A button panel with 36 devices is wired on the bench and then put into its housing. Behind the devices their wires need something to be tied to.

From the middle of the panel's sheet steel back:
- The devices stand in three upright columns, at -50, 0 and +50 mm across. Each is 30 mm wide and 46 mm deep, and they run from 296 mm below the middle to 289 mm above it.
- Wires leave the devices straight to the rear and must bend round to the bundle.
- The panel goes through an opening that ends 305 mm above and below the middle.
- A circuit board's plugs begin 130 mm behind the panel.
- Load: the bundle's weight, and a tug of 20 N while tying.
- Ties must not slip off, and no edge may cut the wires.

60 panels a year.

Round rod has no edges, and a bow with both feet welded to the panel has no open end for a tie to slip off. So I bend one 6 mm S235 rod twice and powder coat it with the panel.

The feet are 596 mm apart. That takes the bar past the whole row of devices, and still leaves 4 mm to the opening at each end. It stands 29 mm to one side of the middle, in the gap between two columns, so the feet miss the devices.

The bow is 86 mm high on its centre line. That leaves 37 mm behind the devices for the wires to turn in, and about 40 mm to the plugs. The bends have a 6 mm inside radius, as much as the rod is thick. A tug of 20 N at mid length bends the rod by less than 7 mm, well short of the devices.

The model, in CadQuery:

```python
"""Loom bar."""

import cadquery as cq

LOOM_BAR_D = 6
LOOM_BAR_R = 9
LOOM_BAR_HALF = 298
LOOM_BAR_H = 86


def make_loom_bar():
    """A bow behind the buttons, to which their wires are tied.
    Origin: on the sheet's back, midway between the feet, which is 29 mm to the side of the panel's middle; z points to the rear."""
    half = LOOM_BAR_HALF
    path = (
        cq.Workplane("YZ")
        .moveTo(-half, 0)
        .lineTo(-half, LOOM_BAR_H - LOOM_BAR_R)
        .tangentArcPoint((LOOM_BAR_R, LOOM_BAR_R))
        .lineTo(half - LOOM_BAR_R, LOOM_BAR_H)
        .tangentArcPoint((LOOM_BAR_R, -LOOM_BAR_R))
        .lineTo(half, 0)
    )
    return cq.Workplane("XY", origin=(0, -half, 0)).circle(LOOM_BAR_D / 2).sweep(path)


result = make_loom_bar()
```
